Design the lower rear cover of a round indoor robot, from 40 to 228 mm above the floor. At the sides it continues a front bumper of radius 199 mm, whose ends stand 14 mm ahead of the middle plane and swing back by up to 12 mm in a collision, and, above 130 mm, a front skirt of radius 187 mm, and at the top it borders a slot whose floor is a disc of radius 179 mm. Inside, it can be screwed with M3 to deck tabs at radius 183.9, 96° from the front and 183 mm up, and to chassis lugs at radius 195.9, 120° and 148° from the front and 87 mm up. A control panel 154 mm wide, reaching up to 201 mm, must come out through it to the rear. It meets shoes, trolleys and cleaning water; 300 a year, with no budget for a large injection mould.

Without a large injection mould, a half shell vacuum-formed from ABS is the sensible route, trimmed and cut out on a router. The wall is 3 mm, which puts its outside at 187 mm over the deck tabs and 199 mm over the lugs.

As a half cover it comes off its tool horizontally. The flare between the two radii and the top edge, rolled inward at 7 mm radius, are therefore no undercuts. The rolled edge ends just outside the slot's floor disc.

The panel's way out is an opening 160 mm wide, open at the bottom and up to 204 mm. That leaves only a 24 mm band across the back, so the lower corners need holding: the screws at 148° sit about 29 mm from the opening's edge. Six countersunk M3 screws hold the cover. It stops 0.5 mm short of the middle plane, as its share of the seam with the front skirt. The bumper's ends are 14.5 mm away at rest, and still 2.5 mm when they swing back fully.

The part in build123d (millimetres):

```python
"""Rear skirt."""

import functools
import math
from build123d import *

WALL = 3
SEAM = 0.5  # each cover stops this short of its seam
BASE_R = 187
BUMPER_R = 199
BUMPER_Z, FLARE_Z, SKIRT_Z = 40, 110, 130
SLOT_Z0 = 228
CURL, CURL_ANGLE = 7, 50  # the rolled-in edges of the slot
FLARE_FILLET = 8
OPENING_R = 10
PANEL_NOTCH = (160, BUMPER_Z - 12, 204)  # the rear panel comes out through it
CHASSIS_Z = 82
CHASSIS_T = 10
PLATE_T = 4
BASE_DECK_Z = 201
BASE_DECK_TOP = BASE_DECK_Z + PLATE_T
TAB_HOLE = 22
REAR_TABS = (-96, 96)
LUG_ANGLES = (-148, -120, 120, 148)
CLEAR = {3: 3.4, 4: 4.5, 5: 5.5, 6: 6.6}
CSK = 2.24  # countersunk head, in diameters
LOW = (Align.CENTER, Align.CENTER, Align.MIN)
HIGH = (Align.CENTER, Align.CENTER, Align.MAX)
FRONT = Plane.XZ  # sketches seen from the front; its normal is -y


def sin(a):
    return math.sin(math.radians(a))


def cos(a):
    return math.cos(math.radians(a))


def tan(a):
    return math.tan(math.radians(a))


def radial(r, angle, z):
    """A place on a round wall, its z pointing outward and its y up."""
    return Rot(0, 0, angle) * Pos(0, -r, z) * Rot(90, 0, 0)


def bore(d, depth, places, tip=False):
    """Holes that run along -z of each place, in the part in hand; tip: they end in the drill's point."""
    with Locations(*places):
        Cylinder(d / 2, depth, align=HIGH, mode=Mode.SUBTRACT)
    if tip:
        with Locations(*[p * Pos(0, 0, -depth) for p in places]):
            Cone(0, d / 2, d / 2 / tan(59), align=HIGH, mode=Mode.SUBTRACT)


def countersunk(d, depth, places):
    bore(CLEAR[d], depth, places)
    with Locations(*[p * Pos(0, 0, 0.5) for p in places]):
        Cone(d / 2, CSK * d / 2 + 0.5, (CSK - 1) * d / 2 + 0.5, align=HIGH, mode=Mode.SUBTRACT)


def outline(points, radii=None, plane=Plane.XY):
    """A polygon with the corners that radii names, by number, rounded."""
    with BuildSketch(plane) as sketch:
        with BuildLine():
            Polyline(*points, close=True)
        make_face()
        for k, r in (radii or {}).items():
            fillet(sketch.vertices().sort_by_distance((*points[k], 0))[0], r)
    return sketch.sketch


def shifted(points, by):
    """An open polyline moved to its left by that distance."""
    ways = [(Vector(b) - Vector(a)).normalized() for a, b in zip(points, points[1:])]
    sides = [Vector(-w.Y, w.X) for w in ways]
    pairs = zip([sides[0], *sides], [*sides, sides[-1]])
    return [tuple(Vector(p) + (m + n) * (by / (1 + m.dot(n))))[:2] for p, (m, n) in zip(points, pairs)]


def turned_form(points, radii, inset):
    line = shifted(points, inset)
    with BuildPart() as form:
        revolve(outline([*line, (0, line[-1][1]), (0, line[0][1])], {k: abs(r - inset) for k, r in radii.items()}, FRONT), Axis.Z)
    return form.part


def curl(z, way):
    """Corner and end of an edge that rolls in and reaches z, going up (1) or down (-1)."""
    corner = z - way * CURL * (sin(CURL_ANGLE) - tan(CURL_ANGLE / 2))
    return [(BASE_R, corner), (BASE_R - 24 * sin(CURL_ANGLE), corner + way * 24 * cos(CURL_ANGLE))]


@functools.cache
def rear_skirt_form(inset):
    points = [(BUMPER_R, BUMPER_Z - 20), (BUMPER_R, FLARE_Z), (BASE_R, SKIRT_Z), *curl(SLOT_Z0, 1)]
    return turned_form(points, {1: FLARE_FILLET, 2: -FLARE_FILLET, 3: CURL}, inset)


def half_cover(outer, inner, z0, z1, side, gap=SEAM):
    """The wall between two forms, from z0 to z1: the front half (-1) or the rear half (1)."""
    add(outer)
    add(inner, mode=Mode.SUBTRACT)
    with Locations((0, side * (gap + BUMPER_R), z0)):
        Box(3 * BUMPER_R, 2 * BUMPER_R, z1 - z0, align=LOW, mode=Mode.INTERSECT)


def opening(w, z0, z1, r=OPENING_R):
    with BuildSketch(FRONT, mode=Mode.PRIVATE) as sketch:
        with Locations((0, (z0 + z1) / 2)):
            RectangleRounded(w, z1 - z0, r) if 2 * r < z1 - z0 else SlotOverall(w, z1 - z0)
    return sketch.sketch


def window(size, side):
    """A routed opening in the front (-1) or rear (1) of the part in hand."""
    extrude(opening(*size), -side * (BUMPER_R + 10), mode=Mode.SUBTRACT)


SKIRT_SCREW_Z = BASE_DECK_TOP - TAB_HOLE
REAR_SKIRT_SCREWS = [radial(BASE_R, a, SKIRT_SCREW_Z) for a in REAR_TABS]
LUG_SCREWS = [radial(BUMPER_R, a, CHASSIS_Z + CHASSIS_T / 2) for a in LUG_ANGLES]

with BuildPart() as part:
    half_cover(rear_skirt_form(0), rear_skirt_form(WALL), BUMPER_Z, SLOT_Z0, 1)
    window(PANEL_NOTCH, 1)
    countersunk(3, 5, REAR_SKIRT_SCREWS + LUG_SCREWS)

result = part.part
```
